- Moving half of a pinch clamp that holds a needle tool; two fingers squeeze it open. 80 a year.
- Datum: the tool handle's axis. y toward the finger tabs, z toward the operator.
- Handle: 4 mm across, lying in a right-angled corner that touches it at y −2 and z −2.
- Pivot: a 2.5 mm pin along the handle at y 8.5, z −1, in a fork 12 mm wide.
- Spring: 6 mm outside, on y 17. It pushes toward +z with 19 N at z −3 and stiffens by 4.8 N a millimetre.
- The fixed finger tab's face is at z −13 and ends at y 27.
- The tool weighs up to 0.2 kg and mustn't slip along its axis.
- Handled with thin gloves.

The jaw must push the handle into both faces of the corner at once. Its flat therefore meets the handle at 60°, between the two.

The spring acts 8.5 mm from the pivot and the jaw 7.9 mm, so 19 N becomes about 20 N on the handle. With friction of 0.2 on three faces that holds some 9 N, against a 2 N tool.

The finger tab runs out to y 27. Squeezed fully open, it needs about 18 N at its end. It is 2.5 mm thick, with a seat 1.5 mm deep that keeps the spring in place. The tab is weakest there, at 27 MPa.

At 11.6 mm wide the lever swings freely in the fork. The tab's corners are rounded to 4 mm for the glove.

It is milled from 6061: profile and pivot hole from the side in one setting, then the spring's seat. Tumbling breaks the edges.

The model, in CadQuery:

```python
"""Clamp lever."""

import math
import cadquery as cq

LEAD_IN = 0.3
TAB, REACH = 12, 27
PIVOT, PIN = (8.5, -1), 2.5
MOVING = (-4.5, -2)
SPRING, SEAT = 17, 1.5
CLAMP_SPRING_OUTER = 6  # 20 N on the handle; the tabs open with 18 N
HANDLE_D = 4


def polar(radius, angle):
    return radius * math.cos(math.radians(angle)), radius * math.sin(math.radians(angle))


r = HANDLE_D / 2
touch, along = cq.Vector(*polar(r, 60)), cq.Vector(*polar(1, -30))  # the jaw presses the handle into its corner
jaw = [(p.x, p.y) for p in (touch + along * 2.5, touch - along * 1.5)]
corners = [*jaw, (jaw[1][0], 4), (5, 4.5), (10, 3), (16, MOVING[1]), (REACH, MOVING[1]), (REACH, MOVING[0]), (7, MOVING[0])]

lever = cq.Workplane("YZ").polyline(corners).close().extrude(TAB / 2 - 0.2, both=True)
for k, radius in {4: 4, 5: 5, 8: 2}.items():
    lever = lever.edges(cq.selectors.NearestToPointSelector((0, *corners[k]))).fillet(radius)
lever = lever.edges("|Z and >Y").fillet(4)

pin_hole = PIN + 0.05
lever = (
    lever.faces("<Z").workplane(origin=(0, SPRING, MOVING[0]))
    .hole(CLAMP_SPRING_OUTER + 0.4, SEAT)
    .faces(">X").workplane(origin=(TAB / 2 - 0.2, *PIVOT))
    .cskHole(pin_hole, pin_hole + 2 * LEAD_IN, 90)
)

result = lever
```
